- Body of an outdoor solar microinverter: holds its potted board and sheds 56 W in still air. IP67, carried in one hand.
- Datum: centre of the cover's seat, y towards the rail.
- Hangs on two sliding M8 bolts, already loose in the rail; 200 N at y -90, square to the cover.
- Cover: 261 x 180 mm, corners 14, on a 2 mm round seal.
- Board: 234 x 154 x 1.6 mm, parts 20 mm high in front. Behind, 2.3 mm packages cool through 2 mm pads. Screws at (±111, 0/±69), (±62.5, -7/31), (0, -3.5/64.5).
- Side entries, 10 mm behind the seat: 10.5 x 19 mm at y -45.5, both sides; right, 13.5 mm at y 57 and M10 x 1 at y 10.
- Light: 3 mm at (0, -38). Earth: M4 at (111, 41.4), 15 mm behind the seat; the board is notched round it, 13 mm wide and open to its right edge.
- Room: 295 x 250 mm, 37 mm deep.
- 300,000 a year.

The body must carry, cool and seal, so tray, fins and handle are one die casting in aluminium A380; the volume pays for the die. Walls are 3 mm, the floor 2.5 mm, with 2° draft.

Each 9.5 mm slot opens at the top edge and steps 8.5 mm sideways, so the unit hooks over loose bolts. There, 200 N x 206 mm = 41 N m bends a net width of 72 mm. On the 5.5 mm web alone that is 113 MPa; A380 yields near 160. A corner load is to be tested. A 98 x 28 mm opening takes the hand.

Twenty-one fins add 21 x 2 x 4 mm x 245 mm = 0.041 m² to the back. Posts hold the board 4 mm off the floor, which leaves 1.7 mm under the packages and squeezes the pads. Metal closes the posts' blind holes, which pass the floor's outer face. A groove 1.5 mm deep squeezes the seal by 25%.

CAD program (CadQuery, mm):

```python
"""Housing."""

import math

import cadquery as cq

WIDTH = 261
HEIGHT = 180
CORNER = 14
FLANGE_T = 4
RIM, WALL, DRAFT = 11, 3, 2
DEPTH, FLOOR_T = 26.5, 2.5
FIN_COUNT, FIN_PITCH, FIN_Z, FIN_ROOT, FIN_TIP = 21, 6.9, -33, (259, 2.6), (244, 1.5)  # the fins run on across the back
GROOVE_IN = 8.3
GROOVE_W = 2.6
GROOVE_H = 1.5
SIDE_SCREWS = [(s * 126, y) for s in (-1, 1) for y in (-66, -24, 28.5, 76)]
FOOT_SCREWS, HANDLE_SCREWS = ([(x, s * 86) for x in (-78.5, 0, 78.5)] for s in (-1, 1))  # the handle's are tapped through, so that its back lies flat on the rail
BOSS_D = 7.5
BOSS_H = 11
HANDLE_W, HANDLE_TOP, HANDLE_T, HANDLE_R, HANDLE_WEB, HANDLE_RIB = 208, 131, 7.5, 9, 5.5, 2.5  # bears 200 N at the far edge
GRIP_W, GRIP_H, GRIP_Y, GRIP_R = 98, 28, 105, 7
SLOT_W, SLOT_JOG, SLOT_X, SLOT_END, SLOT_Y = 9.5, 8.5, (-80, 71.5), 94, 116  # for M8 rail bolts
BOND, BOND_PAD = (0, 125), 12  # outer earth point, M4
PORT_Z, PORT_BACK, PORT_DRAFT = -10, -21, 2
DC_Y = -45.5
DC_PITCH = 8.5
DC_PORT = 10.5
DC_BOSS = 24
AC_Y = 57
AC_PORT = 13.5
AC_BOSS = 23
PORT_WALL = 11.5
AERIAL_Y = 10
AERIAL_BOSS = 21
AERIAL_THREAD = 10
AERIAL_SPIGOT = 11
AERIAL_GLAND = (12.6, 0.8)
PORTS = [(-1, DC_Y, DC_BOSS, DC_PORT, DC_PITCH), (1, DC_Y, DC_BOSS, DC_PORT, DC_PITCH), (1, AC_Y, AC_BOSS, AC_PORT, 0),
         (1, AERIAL_Y, AERIAL_BOSS, AERIAL_THREAD - 1.4, 0)]  # side, y, boss, cored hole, pitch
STANDOFF = 4
BOARD_Z = STANDOFF - DEPTH
STAGE_X, STAGE_Y = (-84, -41, 41, 84), 12
PAIR_X, EDGE_X, EDGE_Y, FILTER_Y = (STAGE_X[2] + STAGE_X[3]) / 2, 111, 69, 64.5
INNER_POSTS = [(s * PAIR_X, STAGE_Y + k * 19) for s in (-1, 1) for k in (-1, 1)] + [(0, -3.5), (0, FILTER_Y)]  # they press the board on the thermal pads
POSTS = [(s * EDGE_X, k * EDGE_Y) for s in (-1, 1) for k in (-1, 0, 1)] + INNER_POSTS
EARTH = (111, 41.4)
EARTH_Z = -15
EARTH_D = 9
SEATS = [(POSTS, BOSS_D, BOARD_Z), ([EARTH], EARTH_D, EARTH_Z)]  # places, across, top; like the outer earth point they are spot-faced and left bare
TAPPED, TAP_DRILL = [(SIDE_SCREWS + FOOT_SCREWS, 0, 3, 7), (HANDLE_SCREWS, 0, 3, HANDLE_T + 1), (POSTS, BOARD_Z, 3, 5.5),
                     ([EARTH], EARTH_Z, 4, 7.5), ([BOND], 0, 4, HANDLE_T + 1.5)], {3: 2.5, 4: 3.3}  # places, top, thread, depth
LIGHT, LIGHT_D = (0, -38), 3


def port(side, y, z=PORT_Z):
    """A workplane on a port's axis: its normal points out of the side wall."""
    return cq.Workplane(cq.Plane(origin=(side * WIDTH / 2, y, z), xDir=(0, side, 0), normal=(side, 0, 0)))


def outline(inset):
    sketch = cq.Sketch().rect(WIDTH - 2 * inset, HEIGHT - 2 * inset).vertices().fillet(CORNER - inset).reset()
    return cq.Workplane().placeSketch(sketch)


def turned(profile):
    """A solid of revolution about z, from (diameter, z) corners."""
    return (cq.Workplane("XZ").polyline([(d / 2, z) for d, z in profile]).close()
            .revolve(360, (0, 0, 0), (0, 1, 0)))


def make_handle():
    height = HANDLE_TOP - HEIGHT / 2 + RIM - 1
    plate = (cq.Sketch().push([(0, HANDLE_TOP - height / 2)]).rect(HANDLE_W, height)
             .reset().vertices(">Y").fillet(HANDLE_R).reset())
    handle = cq.Workplane().placeSketch(plate).extrude(-HANDLE_T, taper=DRAFT)

    openings = [cq.Sketch().push([(0, GRIP_Y)]).rect(GRIP_W, GRIP_H).reset().vertices().fillet(GRIP_R).reset()]
    for x in SLOT_X:
        left, right, low, high = x - SLOT_W / 2, x + SLOT_W / 2, SLOT_Y - SLOT_W / 2, SLOT_Y + SLOT_W / 2
        openings.append(
            cq.Sketch()
            .polygon([(left, SLOT_END), (right, SLOT_END), (right, low), (right + SLOT_JOG, low), (right + SLOT_JOG, HANDLE_TOP + 5),
                      (left + SLOT_JOG, HANDLE_TOP + 5), (left + SLOT_JOG, high), (left, high), (left, SLOT_END)])
            .vertices("(>>Y[1] or >>Y[2]) exc (<X or >X)").fillet(1).reset()
            .vertices("<X or <Y or (>X exc >Y)").fillet(4.5).reset()
        )
    openings = cq.Workplane().placeSketch(*openings).extrude(-HANDLE_T, taper=-DRAFT)

    # the recess leaves a rib round the handle and its openings, and a pad at the earth point
    sunk = HANDLE_T - HANDLE_WEB
    ribs = (openings.faces(">Z").wires().toPending().offset2D(HANDLE_RIB)
            .extrude(-sunk, combine=False, taper=-3 * DRAFT))
    foot = cq.Workplane().rect(WIDTH, 2 * SLOT_END - 2).extrude(-sunk, taper=-3 * DRAFT)
    pad = cq.Workplane().moveTo(*BOND).rect(BOND_PAD, 2 * BOND_PAD).extrude(-sunk, taper=-3 * DRAFT)
    recess = (handle.faces(">Z").wires().toPending().offset2D(-HANDLE_RIB)
              .extrude(-sunk, combine=False, taper=3 * DRAFT)
              .cut(ribs).cut(foot).cut(pad))
    return handle.cut(openings).cut(recess)


def make_casting():
    fin = (cq.Workplane(origin=(0, 0, 1 - FLANGE_T)).rect(*FIN_ROOT)
           .workplane(offset=FIN_Z - 1 + FLANGE_T).rect(*FIN_TIP).loft().val())
    fins = cq.Workplane().rarray(1, FIN_PITCH, 1, FIN_COUNT).eachpoint(lambda loc: fin.moved(loc), True)
    tub = outline(RIM - WALL).extrude(-DEPTH - FLOOR_T, taper=DRAFT).faces("<Z").edges().fillet(2)
    room = outline(RIM).extrude(-DEPTH, taper=DRAFT).faces("<Z").edges().fillet(1.5)
    flange = outline(0).extrude(-FLANGE_T, taper=DRAFT)
    casting = tub.union(fins).union(flange).union(make_handle())

    # screw bosses, run into the wall
    reach = BOSS_D / 3
    side_bosses = (cq.Workplane().pushPoints([(x - math.copysign(reach, x), y) for x, y in SIDE_SCREWS])
                   .slot2D(2 * reach + BOSS_D, BOSS_D).extrude(-BOSS_H, taper=DRAFT))
    foot_bosses = (cq.Workplane().pushPoints([(x, y + reach) for x, y in FOOT_SCREWS])
                   .slot2D(2 * reach + BOSS_D, BOSS_D, 90).extrude(-BOSS_H, taper=DRAFT))
    casting = casting.union(side_bosses).union(foot_bosses)

    for side, y, wide, *_ in PORTS:
        narrow = wide + 2 * PORT_BACK * math.tan(math.radians(DRAFT / 2))
        boss = (cq.Sketch()
                .polygon([(-wide / 2, 0), (-narrow / 2, PORT_BACK), (narrow / 2, PORT_BACK), (wide / 2, 0), (-wide / 2, 0)])
                .vertices("<Y").fillet(2).reset())
        casting = casting.union(port(side, y, 0).placeSketch(boss).extrude(-RIM - 2))

    # metal behind the blind holes
    backs = (cq.Workplane(origin=(0, 0, -DEPTH)).pushPoints(POSTS).circle(BOSS_D / 2)
             .extrude(FIN_Z + DEPTH, taper=DRAFT))
    casting = casting.union(backs).cut(room)

    for places, d, top in SEATS:
        seats = (cq.Workplane(origin=(0, 0, top)).pushPoints(places).circle(d / 2)
                 .extrude(-DEPTH - top, taper=-DRAFT * 1.5))
        casting = casting.union(seats)

    groove = (outline(GROOVE_IN - GROOVE_W / 2).extrude(-GROOVE_H, taper=2 * DRAFT)
              .cut(outline(GROOVE_IN + GROOVE_W / 2).extrude(-GROOVE_H, taper=-2 * DRAFT)))
    casting = casting.cut(groove)

    for side, y, _, d, pitch in PORTS:
        frame = port(side, y)
        hole = frame.slot2D(pitch + d, d) if pitch else frame.circle(d / 2)
        casting = casting.cut(hole.extrude(-PORT_WALL - 1, taper=PORT_DRAFT))
    return casting.cut(port(1, AERIAL_Y).circle(AERIAL_GLAND[0] / 2).extrude(-AERIAL_GLAND[1]))


part = make_casting()
for places, top, d, depth in TAPPED:
    core, run_out = TAP_DRILL[d], depth + d * 0.3
    tap = turned([(0, 0), (d, 0), (d, -depth), (core, -depth), (core, -run_out), (0, -run_out - 0.3 * core)]).val()
    part = part.cut(cq.Workplane(origin=(0, 0, top)).pushPoints(places).eachpoint(lambda loc: tap.moved(loc), True))
part = part.cut(cq.Workplane().moveTo(*LIGHT).circle(LIGHT_D / 2).extrude(-DEPTH - FLOOR_T))
part = part.cut(port(1, AERIAL_Y).circle(AERIAL_THREAD / 2).extrude(-AERIAL_SPIGOT - 1))

result = part
```
